We need the rear end of a 65 mm square electric cylinder: it carries the rotor's floating bearing and houses the encoder. Measure from the joint with the body.

- Body: 58.04 mm bore, sealed by an O-ring; 2 mm dowel at x 14, y -29
- Four M5 tie rods on a 50 mm square end in this part, 4 kN each
- Bearing, 35 mm outside and 10 wide, from 4 mm; behind it a wave washer, 2 mm high
- Encoder, 35 mm across, to 37.3 mm, on a spring plate at 19 mm held by M3 screws at x ±24. The plate flexes 1 mm forward over 38 mm; screw heads under it reach 13 mm from the axis.
- Cover behind: 56 mm spigot, four M3 on the 50 mm square
- Wiring block on top at 27 mm: M2.5 at ±11.2 mm, 8 mm wire passage

Motor earth and thermal wires must reach the encoder's space, where the earth wire gets an M3 screw. IP65. Yearly need: 500.

Bearing seat, spigot and encoder pocket must share one axis, so I turn them in 6061-T6 and mill the square outside, 38 mm long.

The 58 mm spigot enters the body by 7 mm and carries the O-ring groove. The 35 mm bore runs from 2.5 to 16 mm, which leaves the bearing free to float and holds the wave washer behind it. A web parts it from the 56 mm pocket. Its 28 mm hole passes the rotor's stub and clears the encoder's screw heads, and a recess 38 mm across and 1 deep lets the spring plate flex.

The tie rods screw 12 mm into the aluminium, 2.4 diameters. A 5 mm wire way, 22 mm above the axis, leaves 2 mm of wall to the bearing.

All screw holes are blind, so water can't follow a thread inward. Black anodising covers the outside; joints and threads stay bare for earth.

The model, in FreeCAD:

```python
"""Small rear housing."""

import math
import FreeCAD as App
import Part
from FreeCAD import Vector

stroke = 100
# housing
side = 65
corner_r = 7
cap_l = 14
body_l = 160
housing_l = 38
boss_l = 14
pocket_d = 56  # room for the encoder
service_r = 22  # the wire way
earth_r = 23  # the earth screw
dowel_at = (14, -29)
# extended tie rods
tie_pitch = 50
tie_d = 5
# push rod
stop_ring_t = 3
rod_nut_l = 4
bush = (20, 15)  # outside, length
# roller screw
screw_l = 30
buffer = (22, 8)  # bore and free length, 55 Shore D
# rotor and bearings
rear = (17, 35, 10)
# motor
stator_od = 58
# blocks on top: power, then feedback
block_z = (138, 201)
block_screw = 2.5
block_screws = ((-11.2, 0), (11.2, 0))
block_thread_l = 3.9  # blind, so that no water follows a screw in
wire_hole_back = 0

EDGE = 0.5  # chamfers and lead-ins
HOUSING_SPIGOT_L, HOUSING_SPIGOT_WALL, HOUSING_WEB, WEB_HOLE = 7, 3.5, 3, 28
GROOVE_W = 2
GROOVE_DEPTH = 1.2
GROOVE_LAND = 1.5
TIE_DEPTH = 12
WIPER_L, WIPER_LAND = 5, 1
OVERTRAVEL = 2
BUFFER_SQUEEZE = 0.5
WASHER_T = 1.5
LIP_T, RUNNING_GAP = 3, 1
PLUG_FLOOR = 5
PLUG_SHOULDER_L = 3
WAVE_H = 2
DOWEL_D = 2
DOWEL_L = 8
WIRE_WAY_D = 5
EARTH_ANGLE = 35
PLATE_PITCH = 48
PLATE_ROOM_D, PLATE_ROOM = 38, 1  # the spring plate is free to bend both ways
WIRE_HOLE = 8
COARSE = {2.5: 0.45, 3: 0.5, 4: 0.7, 5: 0.8, 6: 1}  # ISO 261 pitches

# stations along the axis
housing_z = cap_l + body_l
bush_z = -boss_l + WIPER_L + WIPER_LAND
recess_z = bush_z + bush[1]
lock_nut_z = recess_z + RUNNING_GAP
well_l = buffer[1] - BUFFER_SQUEEZE + WASHER_T  # for a buffer and its washer
nut_z = lock_nut_z + LIP_T + well_l
pack_l = stop_ring_t + screw_l + rod_nut_l
nut_l = stroke + pack_l + 2 * OVERTRAVEL
plug_z = nut_z + nut_l
plug_l = well_l + PLUG_FLOOR
rear_z = plug_z + plug_l + PLUG_SHOULDER_L
web_z = rear_z + rear[2] + WAVE_H
pocket_z = web_z + HOUSING_WEB
floor_z = rear_z - 1.5
earth_at = (earth_r * math.cos(math.radians(EARTH_ANGLE)), earth_r * math.sin(math.radians(EARTH_ANGLE)))
ties = [(x * tie_pitch / 2, y * tie_pitch / 2) for x, y in ((-1, -1), (1, -1), (1, 1), (-1, 1))]


def chamfered(corners):
    """(diameter, z) points of a closed outline; a corner with a third number is broken by that much."""
    points = []
    for k, (d, z, *edge) in enumerate(corners):
        if not edge:
            points.append((d, z))
            continue
        for to in (corners[k - 1], corners[(k + 1) % len(corners)]):
            share = edge[0] / math.hypot((to[0] - d) / 2, to[1] - z)
            points.append((d + (to[0] - d) * share, z + (to[1] - z) * share))
    return points


def turned(*corners):
    """A turned shape, revolved about z."""
    points = [Vector(d / 2, 0, z) for d, z in chamfered(corners)]
    section = Part.Face(Part.makePolygon(points + points[:1]))
    return section.revolve(Vector(0, 0, 0), Vector(0, 0, 1), 360)


def ring(bore, outside, z, length):
    """A plain ring or groove."""
    return turned((bore, z), (outside, z), (outside, z + length), (bore, z + length))


def tapped(d, engaged):
    """Depth of a blind thread for a screw that goes in so far."""
    return engaged + 2 * COARSE[d]


floor, web, pocket = (z - housing_z for z in (floor_z, web_z, pocket_z))
tip, recess = -HOUSING_SPIGOT_L, stator_od - 2 * HOUSING_SPIGOT_WALL

housing = Part.makeBox(side, side, housing_l, Vector(-side / 2, -side / 2, 0))
housing = housing.makeFillet(corner_r, [e for e in housing.Edges if e.BoundBox.ZLength > housing_l / 2])
housing = housing.fuse(turned((0, 0), (0, tip), (stator_od, tip, EDGE), (stator_od, 0)))
# the groove's cutter stands clear of the spigot
housing = housing.cut(ring(stator_od - 2 * GROOVE_DEPTH, stator_od + 2, tip + GROOVE_LAND, GROOVE_W))
housing = housing.cut(turned(  # room for the rotor's end, the bearing's seat, the web, the encoder's pocket
    (0, tip), (recess, tip), (recess, floor), (rear[1], floor, EDGE), (rear[1], web),
    (WEB_HOLE, web), (WEB_HOLE, pocket - PLATE_ROOM),
    (PLATE_ROOM_D, pocket - PLATE_ROOM), (PLATE_ROOM_D, pocket), (pocket_d, pocket),
    (pocket_d, housing_l - EDGE), (pocket_d + 2 * EDGE, housing_l), (0, housing_l)))

UP, DOWN, INWARD = Vector(0, 0, 1), Vector(0, 0, -1), Vector(0, -1, 0)
holes = [Part.makeCylinder(tie_d / 2, tapped(tie_d, TIE_DEPTH), Vector(x, y, 0), UP) for x, y in ties]
holes.append(Part.makeCylinder(DOWEL_D / 2, DOWEL_L / 2, Vector(*dowel_at, 0), UP))
holes.append(Part.makeCylinder(WIRE_WAY_D / 2, pocket + 1, Vector(0, service_r, 0), UP))
for x, y in ((-PLATE_PITCH / 2, 0), (PLATE_PITCH / 2, 0), earth_at):
    holes.append(Part.makeCylinder(3 / 2, tapped(3, 5), Vector(x, y, pocket), DOWN))  # spring plate and earth screws
for x, y in ties:
    holes.append(Part.makeCylinder(3 / 2, tapped(3, 6.5), Vector(x, y, housing_l), DOWN))

block = block_z[1] - housing_z
holes.append(Part.makeCylinder(WIRE_HOLE / 2, side / 4, Vector(0, side / 2, block + wire_hole_back), INWARD))
for x, y in block_screws:
    holes.append(Part.makeCylinder(block_screw / 2, block_thread_l, Vector(x, side / 2, block - y), INWARD))

result = housing.cut(holes).removeSplitter()
Part.show(result)
```
